When the robot backs into its dock, two sprung pads press on two contacts low on its rear and charge it at 4 A. Design that contact; we need 300 a year.

It sits in an 8 mm hole in a formed ABS wall 3.5 mm thick, which curves sideways to an outer radius of 288 mm. Datum is the wall's outer face. Outside, it offers the pad a smooth face; docking is only good to several millimetres sideways, so make the target at least 18 mm across, and let it stand no more than 4 mm out. Inside, a cable ends in an M5 ring terminal 0.8 mm thick. For the joint we stock M5 brass nuts 4.7 mm high, washers 15 mm across and 1.2 mm thick, and spring washers 0.5 mm thick.

The contact must not turn while it is tightened, and the joint must stay tight for years although ABS creeps. Expect daily docking and wet cleaning.

Creep is the real problem: a terminal clamped through plastic slowly works loose and then heats up. So the shank has a collar 3.7 mm long, a little more than the 3.5 mm wall. The first nut draws its washer onto brass, not onto plastic. A second nut clamps the terminal against the first, and no ABS lies in the current's path or in the clamp. That holds only while the wall is thin enough: left as formed, its curve brings it within 0.1 mm of the washer's edge, and a formed wall can vary by more. So the wall's designer is asked to add a spot face inside, 17 mm across and square to the hole, down to 3.5 mm from the outer face, and cut before the contact is pressed in. The collar then holds the whole washer 0.2 mm clear of the ABS. A longer collar could clear a thick wall without the spot face, but would give the contact more play in a thin one.

The collar is 8.08 mm across and knurled, so it presses into the 8 mm hole. That places the contact, but can't be trusted to keep it from turning: the knurl bites 0.04 mm deep at most, a hole 0.08 mm too wide leaves it no bite at all, and as the washer lies on brass, the first nut's whole torque of about 2 N m comes on it. So hold the head by its rim in soft jaws while the first nut is tightened, and hold the first nut with a spanner while the second is.

The head is 22 mm across and 3 mm thick, with a 1 mm chamfer on which a pad can slide up. The M5 stud is 13.5 mm long; washer, two nuts, terminal and spring washer take 11.9 mm.

It is turned from C360 brass, which cuts quickly and conducts well, then nickel plated against tarnish. The thinnest section, 3.8 mm at the thread relief, has 11.3 mm², so 4 A is a light load.

CAD program (FreeCAD, mm):

```python
"""Dock contact. Its head lies on the wall's outer face, at z = 0, and z points out of the robot; the first nut draws a washer onto the collar, and the second clamps the terminal to the first."""

import FreeCAD as App
import Part
from FreeCAD import Vector

LEAD_IN = 0.5  # chamfer of the stud's end; the collar's is half of it
DOCK_HEAD = (22, 3, 1)
DOCK_STUD_L = 13.5
DOCK_RELIEF = (3.8, 2)
DOCK_COLLAR = (8.08, 3.7)  # 0.2 longer than the wall is thick, where it is spot-faced inside to 3.5


def turned(profile):
    """The half section (radius, z) of a round piece."""
    points = [Vector(r, 0, z) for r, z in profile]
    return Part.Face(Part.makePolygon(points + points[:1]))


def stud(d, length, relief):
    """The half section of a thread below z = 0, with its relief (diameter, width)."""
    return [(0, -length), (d / 2 - LEAD_IN, -length), (d / 2, LEAD_IN - length), (d / 2, -relief[1]), (relief[0] / 2, -relief[1]), (relief[0] / 2, 0)]


(d, t, edge), (collar_d, collar_l) = DOCK_HEAD, DOCK_COLLAR
contact = turned([*((r, z - collar_l) for r, z in stud(5, DOCK_STUD_L, DOCK_RELIEF)), (collar_d / 2 - LEAD_IN / 2, -collar_l), (collar_d / 2, LEAD_IN / 2 - collar_l), (collar_d / 2, 0),
                  (d / 2, 0), (d / 2, t - edge), (d / 2 - edge, t), (0, t)]).revolve(Vector(0, 0, 0), Vector(0, 0, 1), 360)

result = contact
Part.show(result)
```
